- Closes the open front end of a hollow bracket that hangs a bag under a wheelchair, and keeps out dirt and fingertips.
- Datum: centre of the opening, which is 25.5 mm wide and 37 mm high.
- Bracket's outline: 22 mm above and below the datum, 18.75 mm to one side and 16.75 to the other. The wider side is on the left on one bracket and on the right on the other; one cap must suit both.
- Fixing: one 4.2 × 13 tapping screw, into a 3.5 mm hole 12 mm above the datum. The hole's rib, 9 mm wide, hangs from the top of the opening to 7.5 mm above the datum.
- No load beyond knocks; it must not turn on its screw.
- Rain and road dirt; 10,000 a year.

A single screw lets a cap turn, so a low rib on the back lies along the floor of the opening. It is 25.1 mm long, 0.4 less than the opening, and stands 2.5 mm deep, well away from the screw's own rib at the top.

The plate is 31 × 42 mm and 2 mm thick. It covers the opening by at least 2.5 mm all round and stays inside the bracket's edge even on its narrow side. It is symmetrical from left to right, so the same piece fits both brackets.

Polypropylene is cheap and indifferent to water, and its copolymer grades stay tough in the cold. The mould is a simple two-part one, parted at the back of the plate, with 3 degrees of draft on the plate's edge and 1 on the rib. The 4.5 mm screw hole needs no side action.

The model, in build123d:

```python
"""Carrier cap. Closes the front of a carrier; its rib lies in the hollow and keeps it from turning."""

from collections import namedtuple
from build123d import *

Z = Vector(0, 0, 1)
DRAFT = 1
Bore = namedtuple("Bore", "at along d depth kind", defaults=["drill"])  # kind: drill, ream, tap or cope
FRAME_X = 98
LOWER_D = 25
PANEL_X = 49
PANEL_T = 2
CARRIER_BOX = 44
CARRIER_WALL = 4
CARRIER_CAP, CARRIER_CAP_T, CARRIER_CAP_SCREW = (31, 42), 2, 12  # the screw stands so far above the middle of the cap


def slab(w, h, r, at=(0, 0), z=0):
    with BuildSketch() as sketch:
        RectangleRounded(w, h, r)
    return Pos(*at, z) * sketch.face()


def drill(holes):
    """Takes the holes out of the piece that is being built; a thread is plain, at its major diameter."""
    add([Solid.make_cylinder(h.d / 2, h.depth, Plane(h.at, z_dir=h.along)) for h in holes], mode=Mode.SUBTRACT)


CARRIER_REACH = FRAME_X - PANEL_X - PANEL_T / 2
HOLLOW_W, HOLLOW_H = CARRIER_REACH - 6 - LOWER_D / 2 - CARRIER_WALL, CARRIER_BOX - 7

with BuildPart() as cap:
    extrude(slab(*CARRIER_CAP, 2), CARRIER_CAP_T, taper=3)
    extrude(slab(HOLLOW_W - 0.4, 1.2, 0.5, (0, 0.8 - HOLLOW_H / 2)), -2.5, taper=DRAFT)
    drill([Bore((0, CARRIER_CAP_SCREW, 0), Z, 4.5, CARRIER_CAP_T)])

result = cap.part
```
